A gear motor's shaft points down through the floor of a launcher's swinging body, and this crank turns it into a sweep of 12.8° each way about a pivot 45 mm from the shaft. The shaft is 5.4 mm across with two flats 3.7 mm apart; its tip, 13 mm above the fixed plate's underside, has a hole for a 2.2 mm tapping screw. Round the shaft the floor leaves an opening of 11 mm from 14 mm up to the gearbox's face at 22 mm.

The crank drives against two steel wires 5.4 mm apart, which lie between 5 and 8.5 mm up and push back with 10 N at most. The plate's face is at 2 mm, and the body may lift by 2 mm when pushed. It makes 25 turns a minute, dry; 30,000 a year are needed.

Steel wire rubs on the pin at every turn, with no grease, so the crank is acetal, moulded in one piece.

The throw follows from the sweep: 45 × sin 12.8° = 10 mm. The pin is 5 mm across to run between the wires. It reaches down to 3 mm, 1 mm clear of the plate, so it still stands between the wires when the body lifts by 2 mm. With the body lifted, the 10 N act at most 8 mm below the arm, and the pin's root sees up to 80 / 12.7 = 6.3 MPa. A 2 mm hole down the pin keeps the wall near 1.5 mm and avoids sinks.

A 9 mm hub fits the floor's opening and grips 8 mm of the shaft. Small ribs in its socket bite 0.1 mm on each flat and take out the backlash, and a screw through the 2 mm arm into the shaft's tip keeps it on.

The model, in build123d:

```python
"""Crank. On the gear motor's shaft; its pin runs between the two wires.

The shaft's axis is at x = y = 0; z = 0 is the arm's underside, 11 mm above the plate's underside.
"""

import math
from build123d import *

WALL = 2
DRAFT = 0.7
SMALL_SCREW = (2.2, 6.5)
CLEAR_D = {2.2: 2.4, 2.9: 3.2}
TT_SHAFT_D, TT_FLATS, TT_OUT = 5.4, 3.7, 9
SHAFT_SLACK = 0.1  # a hub's socket clears the shaft
CRANK_GRIP = 0.2
SHAFT_HUB_D, SHAFT_HUB_H = 9, 8
CRANK_THROW = 10
CRANK_PIN_D = 5
SWEEP_PAD_Z = 22
CRANK_Z = SWEEP_PAD_Z - TT_OUT - WALL
PIN_LIFT = 1
UP = (Align.CENTER, Align.CENTER, Align.MIN)


def lean(length):
    """How far a drafted face leans in over this length."""
    return length * math.tan(math.radians(DRAFT))


def post(at, way, d, length, mode=Mode.ADD):
    """A drafted boss, or with SUBTRACT a drafted pocket."""
    with Locations(Plane(at, z_dir=way)):
        Cone(d / 2, d / 2 - lean(length), length, align=UP, mode=mode)


def bore(at, way, d, depth):
    with Locations(Plane(at, z_dir=way)):
        Cylinder(d / 2, depth, align=UP, mode=Mode.SUBTRACT)


def flatted(d, flats):
    """A circle with two flats across x: the shaft's section."""
    with BuildSketch(mode=Mode.PRIVATE) as face:
        Circle(d / 2)
        Rectangle(flats, d + 1, mode=Mode.INTERSECT)
    return face.sketch


def shaft_socket(z, way, grip):
    """The push fit for a TT shaft (5.4 with flats of 3.7) whose tip lies at z; the mouth has a lead-in."""
    with BuildSketch(mode=Mode.PRIVATE) as fit:
        add(flatted(TT_SHAFT_D + SHAFT_SLACK, TT_FLATS + SHAFT_SLACK))
        with GridLocations(TT_FLATS - grip + 1, TT_SHAFT_D / 2 - 0.3, 2, 2):
            Circle(0.5, mode=Mode.SUBTRACT)
    extrude(Plane.XY.offset(z) * fit.sketch, SHAFT_HUB_H, dir=(0, 0, way), mode=Mode.SUBTRACT)
    with Locations(Plane((0, 0, z + way * SHAFT_HUB_H), z_dir=(0, 0, -way))):
        Cone(TT_SHAFT_D / 2 + 0.3, TT_FLATS / 2 - 0.2, 1, align=UP, mode=Mode.SUBTRACT)


with BuildPart() as crank:
    with BuildSketch():
        with Locations((CRANK_THROW / 2, 0)):
            SlotCenterToCenter(CRANK_THROW, SHAFT_HUB_D + 0.6)
    extrude(amount=WALL, taper=2)
    post((0, 0, WALL), (0, 0, 1), SHAFT_HUB_D, SHAFT_HUB_H)
    post((CRANK_THROW, 0, 0), (0, 0, -1), CRANK_PIN_D + 0.1, CRANK_Z - WALL - PIN_LIFT)
    chamfer(crank.edges().group_by(Axis.Z)[0], 0.4)
    post((CRANK_THROW, 0, WALL), (0, 0, -1), CRANK_PIN_D - 3, CRANK_Z - WALL - PIN_LIFT, Mode.SUBTRACT)
    shaft_socket(WALL, 1, CRANK_GRIP)
    bore((0, 0, 0), (0, 0, 1), CLEAR_D[SMALL_SCREW[0]], WALL)

result = crank.part
```
